The gripping face of a prosthetic fingertip, two to a hand, 300 a year. It has to hold a 250 g object without slipping and should work a touchscreen.

Datum is the last finger joint; x to the tip, z to the back. The nylon fingertip is cut off flat at z -1 from x 13 forward, and ends at x 24.5. It is 12 mm wide at x 14 and narrows to 5 mm near the end. Behind x 13 its belly lies at z -5 to -6, and the pad should carry that line on. In the flat there is a pocket centred at x 17.5, 7 mm long, 5.6 mm wide and 3.6 mm deep. A 2 mm round bar crosses it from side to side, centred at z 0.2. The pad may be formed in place. It will be rubbed, pulled at, sweated on and washed, and must not come off whole.

Glue alone on nylon would peel at an edge sooner or later, so I let the pocket hold the pad. Silicone is moulded straight onto the fingertip, flows round the 2 mm bar and closes behind it. There are 2.5 mm of rubber on either side of the bar and 1.4 mm above it, so the pad has to tear before it can leave.

Filled with carbon the silicone conducts, which a touchscreen needs; whether a pad this small on a nylon finger is enough must be tried. All pads are alike, and 300 a year pays for one small mould.

Outside, the pad continues the finger's rounded section. It is deepest just ahead of x 13, about 5.4 mm, which gives a soft cushion where a grip bears. From there it thins toward the tip and runs out to nothing at about x 23.5, leaving the nylon end of the finger bare.

The model, in FreeCAD:

```python
"""Fingertip pad."""

import math
import FreeCAD as App
import Part
from FreeCAD import Vector

MIDDLE_W = 14
DISTAL_L = 24.5
DISTAL_NECK = 5
PAD_X, PAD_Z, PAD_KEY_X, PAD_KEY_L, PAD_KEY_W, PAD_KEY_H, PAD_BAR_D, PAD_BAR_Z = 13, -1, 17.5, 7, 5.6, 3.6, 2, 0.2
DISTAL_ROWS = [(-4, 13, -DISTAL_NECK, 5.7, 4), (3, 13, -DISTAL_NECK, 5.7, 4.4), (9.5, 12.5, -DISTAL_NECK, 5.2, 4.6), (14, 12, -6.4, 5.1, 5),
               (18.5, 11.2, -5.1, 5.3, 4.9), (21.8, 8.8, -3, 5, 3.8), (23.8, 5, -0.6, 3.8, 2.1), (DISTAL_L, 1.2, 1.1, 2.2, 0.5)]


def eased(rows, count, sizes):
    """Rows at even steps, on curves through the given ones that never overshoot. sizes: the columns that are lengths."""
    steps = [math.hypot(b[0] - a[0], max(abs(b[i] - a[i]) for i in sizes)) for a, b in zip(rows, rows[1:])]
    rates = [[(v - u) / h for u, v in zip(a, b)] for a, b, h in zip(rows, rows[1:], steps)]
    slopes = [rates[0], *([2 * p * q / (p + q) if p * q > 0 else 0 for p, q in zip(a, b)] for a, b in zip(rates, rates[1:])), rates[-1]]
    run, out = [0], []
    for h in steps:
        run.append(run[-1] + h)
    for i in range(count):
        s = run[-1] * i / (count - 1)
        k = min(sum(r <= s for r in run), len(steps)) - 1
        t, h = (s - run[k]) / steps[k], steps[k]
        out.append([(1 + 2 * t) * (1 - t) ** 2 * a + t * (1 - t) ** 2 * h * p + t * t * (3 - 2 * t) * b + t * t * (t - 1) * h * q
                    for a, b, p, q in zip(rows[k], rows[k + 1], slopes[k], slopes[k + 1])])
    return out


def rounded_section(x, width, belly, back, r):
    """A rounded rectangle across X, from belly to back in Z."""
    w = width / 2
    # centre of each corner's arc and the angle at which the arc starts
    corners = [(w - r, belly + r, -90), (w - r, back - r, 0), (r - w, back - r, 90), (r - w, belly + r, 180)]
    arcs = []
    for y, z, start in corners:
        arcs.append([Vector(x, y + r * math.cos(math.radians(start + turn)), z + r * math.sin(math.radians(start + turn)))
                     for turn in (0, 45, 90)])
    edges = []
    for i, arc in enumerate(arcs):
        edges.append(Part.LineSegment(arcs[i - 1][2], arc[0]).toShape())
        edges.append(Part.Arc(*arc).toShape())
    return Part.Wire(edges)


def finger_body(rows):
    """A phalanx before its joints are cut: rounded sections lofted along X."""
    sections = [rounded_section(x, width, belly, back, min(corner, 0.48 * (back - belly)))
                for x, width, belly, back, corner in eased(rows, 20, (1, 2, 3))]
    return Part.makeLoft(sections, True, False, False, 8)


def pad_room():
    """What the fingertip pad takes of the fingertip. It fills a pocket and closes round a cross bar in it, so it cannot come off whole."""
    key = Part.makeBox(PAD_KEY_L, PAD_KEY_W, PAD_KEY_H, Vector(PAD_KEY_X - PAD_KEY_L / 2, -PAD_KEY_W / 2, PAD_Z))
    key = key.makeFillet(1.5, [e for e in key.Edges if e.BoundBox.ZLength > PAD_KEY_H / 2])
    bar = Part.makeCylinder(PAD_BAR_D / 2, 2 * PAD_KEY_W, Vector(PAD_KEY_X, -PAD_KEY_W, PAD_BAR_Z), Vector(0, 1, 0))
    below = Part.makeBox(DISTAL_L, 2 * MIDDLE_W, 10, Vector(PAD_X, -MIDDLE_W, PAD_Z - 10))
    return key.cut(bar).fuse(below).removeSplitter()


result = finger_body(DISTAL_ROWS).common(pad_room())
Part.show(result)
```
